Each arm of a small quadcopter is split along its middle, and this coloured band ties the halves together at the neck and must go on by hand, from above, without tools. Measured outward from a station 58.5 mm from the craft's centre, the neck keeps one section from -2.5 to 14.5 mm: a full oval 14.4 mm wide and 11 mm high, with the seam at mid-height and a 3.9 x 1.4 mm slot through its 0.9 mm top wall from -0.2 to 3.7 mm. A screw well under the arm at 9.5 mm has to stay open; the band sees only vibration and knocks, and 400,000 are needed a year.

A closed ring could not pass the pod at the arm's end, so the band is open underneath and snaps on. Its jaws stand 12.3 to 12.5 mm apart against an arm 14.4 mm wide, so each side springs about 1.0 mm and then closes below the widest line, holding both halves. Sloped lips lead it on, and the open underside leaves the screw well free.

ABS, injection moulded in colour, is springy enough for a snap made a few times. The mould pulls along the arm, so the wall thins from about 1.6 mm at the inboard end to 1.3 mm at the outboard tips. The band therefore fits closely at its inboard end and eases by up to 0.2 mm outboard. The jaws lie in the eased part: if they followed the arm's oval they would hang about 0.2 mm below its surface, so the seam could gape by about that much before the band tied it, and the band could rattle. Below the seam the band is therefore an ellipse, slimmer than the arm's oval, which brings the inner faces in by 0.45 mm a side at the jaws' edges. The jaws then stay sprung against the lower half by 0.1 to 0.3 mm a side, even when they have drawn the band down onto the arm; with 0.25 mm their outboard ends would still hang loose. The 1.0 mm that each side springs going on is roughly 1.1% strain, which ABS bears.

A key 1.2 mm wide, 3.5 mm long and 0.8 mm deep drops into the slot and stops it sliding along the arm. In plan the 7.8 mm band is a chevron pointing inboard.

CAD program (build123d, mm):

```python
"""Collar."""

import math
from bisect import bisect
from itertools import accumulate
from build123d import *

NECK_HALF = 7.2
NECK_H = 5.5
COLLAR_BAND = 7.8
COLLAR_SWEEP = 5.2
COLLAR_T = 1.6
COLLAR_GRIP = 1.1
KEY_W, KEY_L = 1.2, 3.5


def section(x, y0, y1, z0, z1, n, mid, slope):
    """The outline across X at x: y0 to y1 wide at height mid, z0 to z1 high. n: 2 an ellipse, 3 full; (above, below) if they differ."""
    y, half, edges = (y0 + y1) / 2, (y1 - y0) / 2, []
    for high, power in zip((z1 - mid, z0 - mid), n if isinstance(n, tuple) else (n, n)):
        if abs(high) < 1e-6:
            edges.append(Edge.make_line((x, y1, mid), (x, y0, mid)))
            continue
        lean = min(slope * abs(high), 0.6 * half)
        turns = [k * math.pi / 400 for k in range(401)]
        rise = [abs(math.sin(t)) ** (2 / power) if 0 < k < 400 else 0 for k, t in enumerate(turns)]
        fine = [Vector(x, y + (half - lean * r) * math.copysign(abs(math.cos(t)) ** (2 / power), math.cos(t)), mid + high * r) for t, r in zip(turns, rise)]
        run = [0, *accumulate((b - a).length for a, b in zip(fine, fine[1:]))]
        spots = [(bisect(run, s := run[-1] * k / 12) - 1, s) for k in range(1, 12)]
        points = [fine[0], *(fine[i] + (fine[i + 1] - fine[i]) * ((s - run[i]) / (run[i + 1] - run[i])) for i, s in spots), fine[-1]]
        ways = [Vector(0, 0, way * high).normalized() * (run[-1] / 12) for way in (1, -1)]
        edges.append(Edge.make_spline(points, ways, parameters=list(range(13)), scale=False))
    return Wire(edges)


def chevron(start, length):
    """The collar's plan: a band that points inboard."""
    slope = COLLAR_SWEEP / (NECK_HALF + COLLAR_T)
    with BuildPart() as band:
        with BuildSketch():
            Polygon(*[(start + x + slope * abs(y), y) for x, y in [(0, -12), (length, -12), (length, 0), (length, 12), (0, 12), (0, 0)]], align=None)
        extrude(amount=12, both=True)
    return band.part


stations, lean = (-1, COLLAR_BAND + COLLAR_SWEEP + 1), 0.2  # it thins outboard, for draft
jaw, jaw_z = NECK_HALF - COLLAR_GRIP, -3.3

def sleeve(more, way):
    """The arm's section and so much more; below the seam an ellipse, which leans in so that the jaws sit sprung."""
    return Solid.make_loft([section(x, -NECK_HALF - m, NECK_HALF + m, -NECK_H - m, NECK_H + m, (2.5, 2), 0, 0.026) for x, m in zip(stations, (more, more + way * lean))])

with BuildPart() as collar:
    add(sleeve(COLLAR_T + 0.1, -1))
    add(sleeve(0.03, 1), mode=Mode.SUBTRACT)
    for x, m in zip(stations, (0, lean)):  # open underneath, with a lead-in to each jaw
        with BuildSketch(Plane.YZ.offset(x)):
            half = [(jaw + m, -1), (jaw + m, jaw_z + m), (jaw + 1 + m, jaw_z - 1.2 + m), (12, jaw_z - 1.2 + m), (12, -12)]
            Polygon(*half[::-1], *[(-y, z) for y, z in half], align=None)
    loft(mode=Mode.SUBTRACT)
    with Locations((KEY_L / 2 - 0.5, 0, NECK_H)):  # keeps it in its place on the arm
        Box(KEY_L + 1, KEY_W, 1.6)
    add(chevron(0, COLLAR_BAND), mode=Mode.INTERSECT)

result = collar.part
```
